- Sprung catch that holds a surge protector on a DIN rail. It must snap on when the unit is pressed down, and let go when a screwdriver pulls it at the unit's end, x 45.
- Datum: rail's middle is x 0, the wall behind the rail z 0, in mm.
- Rail: lip edge at x 17.5, lip 1 thick, underside at z 6.5. A fixed hook holds the other lip.
- Housing: its foot is at z 2. The catch runs along a land 12.1 wide that ends at x 41, with free grooves beside it up to z 7.2 (5.3 beyond x 37.4). A pocket in the land, 5 wide, from x 18.95 to 36 and up to z 7.2, takes the spring and its seat. Behind the land the heel slopes up from z 3 at x 42 to z 8.2 at x 45, which lets a tilted screwdriver in. Windows from x 25.8 to 36 open onto two ledges in the land, tops at z 3.85, outer edges 9.8 apart.
- Spring: 4.5 outside, 14.8 long when fitted, 8 N, axis at z 4.7, far end at x 36.
- The unit weighs 4 N and must not slide down a vertical rail.
- Indoors, -40 to 80 °C. Quantity: 30,000 a year.

A plain spring latch would leave play on the rail, so the catch wedges. Its upper face slopes 1 in 5 under the lip. The rail loads it 9.5 mm in front of the folded lips that carry the slider, so the slider also bears on the land's end, 14 mm behind their front edge. These two bearings together take (23.5 + 9.5) / 14 = 2.4 times the clamping, and the spring's 8 N becomes about 8 / (0.2 + 0.2 + 2.4 x 0.2) = 9 N of clamping.

At a friction of 0.2 on both faces of the sprung lip that holds only 3.6 N against 4 N of weight, and the hook's lip adds too little to rely on. Before the part is made, the spring must be changed to one that gives 12 N when fitted. That clamps with 14 N and holds 5.5 N, a margin to be tested.

The part is a channel stamped from 1 mm DC01 and nickel-plated. This soft steel lets two lips be folded in through the housing's windows after fitting. They overlap the ledges by 1.1 mm, carry the slider and stop it at both ends of its travel.

- **Catch:** it reaches 2 mm under the rail's lip; 3 mm of travel frees it.
- **Ramp:** off the rail the slider runs 1.2 mm further in. The ramp then starts at x 17.75, just outside the lip's edge, so pressing the unit down cams it back.
- **Tab:** 4 mm wide, bent up as the spring's seat.
- **Eye:** 2.7 x 7 mm, for the screwdriver.

CAD program (build123d, mm):

```python
"""Rail slider. A channel whose flanges end in the catch; their lips are folded into the track after fitting."""

from build123d import *

CUT = Mode.SUBTRACT
SIDES = (-1, 1)
DRAFT = 0.5
RAIL_W = 35
RAIL_H = 7.5
RAIL_T = 1
RECESS_X = 17.75
HOOK_X = 15.5
CATCH_Z, WEDGE = 6.9, 0.2  # the catch rises 1 in 5 under the rail's lip and draws the other lip onto the hook's slope
SLIDER_T = 1
SLIDER_R = 0.5
SLIDER_Z = 0.9
SLIDER_Y = 7.2
PLATE_X = (22.3, 41.5)
LOOP_X, LOOP_W, EYE_X, EYE = 46, 10.8, 43.1, (2.7, 7)
LIP_X, LIP_Y, LIP_Z, SLIT, HEEL_Z = (27, 33), 3.8, 3.9, 1.2, 5
OVERRUN = 1.2
RAMP_Z = 1.2
TAB_W = 4
TAB_X = 21.2
_y, _z = SLIDER_Y - SLIDER_T / 2, SLIDER_Z + SLIDER_T / 2
SLIDER_LINE = [(-_y, CATCH_Z), (-_y, _z), (_y, _z), (_y, CATCH_Z)]
TAB_LINE = [(TAB_X - SLIDER_T / 2, CATCH_Z), (TAB_X - SLIDER_T / 2, _z), (LIP_X[0], _z)]


def drafted(sketch, length, taper=DRAFT, mode=Mode.ADD):
    """A sketch extruded along its normal, narrowing by the draft angle."""
    plane = Plane(sketch.face())
    solid = Solid.extrude(sketch.face(), plane.z_dir * length)
    walls = [f for f in solid.faces() if abs(f.normal_at().dot(plane.z_dir)) < 0.5]
    add(solid.draft(walls, plane, taper) if taper else solid, mode=mode)


def block(x, y, z, along=2, taper=DRAFT, mode=Mode.ADD):
    """A box between limits, drafted from the first limit to the second on the axis `along`."""
    spans = (x, y, z)
    start, end = spans[along]
    origin = [start if k == along else sum(span) / 2 for k, span in enumerate(spans)]
    u, v = spans[(along + 1) % 3], spans[(along + 2) % 3]
    axes = [Vector(1, 0, 0), Vector(0, 1, 0), Vector(0, 0, 1)]
    with BuildSketch(Plane(origin, x_dir=axes[(along + 1) % 3], z_dir=axes[along] * (end - start))) as root:
        Rectangle(abs(u[1] - u[0]), abs(v[1] - v[0]))
    drafted(root.sketch, abs(end - start), taper, mode)


def box(x, y, z, mode=Mode.ADD):
    block(x, y, z, taper=0, mode=mode)


def around(middle, size):
    return middle - size / 2, middle + size / 2


def outline(points, mode=Mode.ADD):
    """A polygon that faces up, whichever way round its points run."""
    area = sum(a[0] * b[1] - b[0] * a[1] for a, b in zip(points, points[1:] + points[:1]))
    Polygon(*(points if area > 0 else points[::-1]), align=None, mode=mode)


def prism_y(points, y, mode=Mode.ADD):
    """An outline in x and z, between two values of y."""
    with BuildSketch(Plane.XZ.offset(-y[0])) as side:
        outline(points)
    extrude(side.sketch, y[0] - y[1], mode=mode)


def strip(line, thickness, radius, width, plane=Plane.XZ):
    """A bent strip along its middle line, with one inside radius or one for each bend."""
    radii = radius if isinstance(radius, list) else [radius] * (len(line) - 2)
    with BuildSketch(plane) as side:
        with BuildLine():
            FilletPolyline(*line, radius=[r + thickness / 2 for r in radii])
        trace(line_width=thickness)
    extrude(side.sketch, width / 2, both=True)


FLANGE_Z = SLIDER_Z + SLIDER_T + SLIDER_R
NOSE_Z = RAIL_H - RAIL_T - WEDGE * (RAIL_W / 2 - HOOK_X)
NOSE = [(PLATE_X[0], FLANGE_Z), (RECESS_X + OVERRUN, RAMP_Z), (HOOK_X, NOSE_Z - 0.4), (HOOK_X, NOSE_Z),
        (HOOK_X + (CATCH_Z - NOSE_Z) / WEDGE, CATCH_Z), (PLATE_X[0], CATCH_Z)]
folded = True

y, lip = SLIDER_Y - SLIDER_T / 2, LIP_Z + SLIDER_T / 2
with BuildPart() as slider:
    strip(SLIDER_LINE, SLIDER_T, SLIDER_R, PLATE_X[1] - PLATE_X[0], Plane.YZ.offset(sum(PLATE_X) / 2))
    strip(TAB_LINE, SLIDER_T, SLIDER_R, TAB_W)
    with BuildSketch(Plane.XY.offset(SLIDER_Z)):
        with Locations((LOOP_X - 5, 0)):
            RectangleRounded(10, LOOP_W, 1.5)
        with Locations((EYE_X, 0)):
            RectangleRounded(*EYE, 0.5, mode=CUT)
    extrude(amount=SLIDER_T)
    for s in SIDES:
        flange = around(s * y, SLIDER_T)
        prism_y(NOSE, flange)
        box((LIP_X[0] - SLIT, LIP_X[1] + SLIT), flange, (LIP_Z - 1, CATCH_Z), CUT)
        box((LIP_X[1], LOOP_X), flange, (HEEL_Z, CATCH_Z), CUT)
        if folded:
            strip([(s * y, FLANGE_Z), (s * y, lip), (s * LIP_Y, lip)], SLIDER_T, SLIDER_R, LIP_X[1] - LIP_X[0], Plane.YZ.offset(sum(LIP_X) / 2))
        else:
            box(LIP_X, flange, (FLANGE_Z, CATCH_Z))

result = slider.part
```
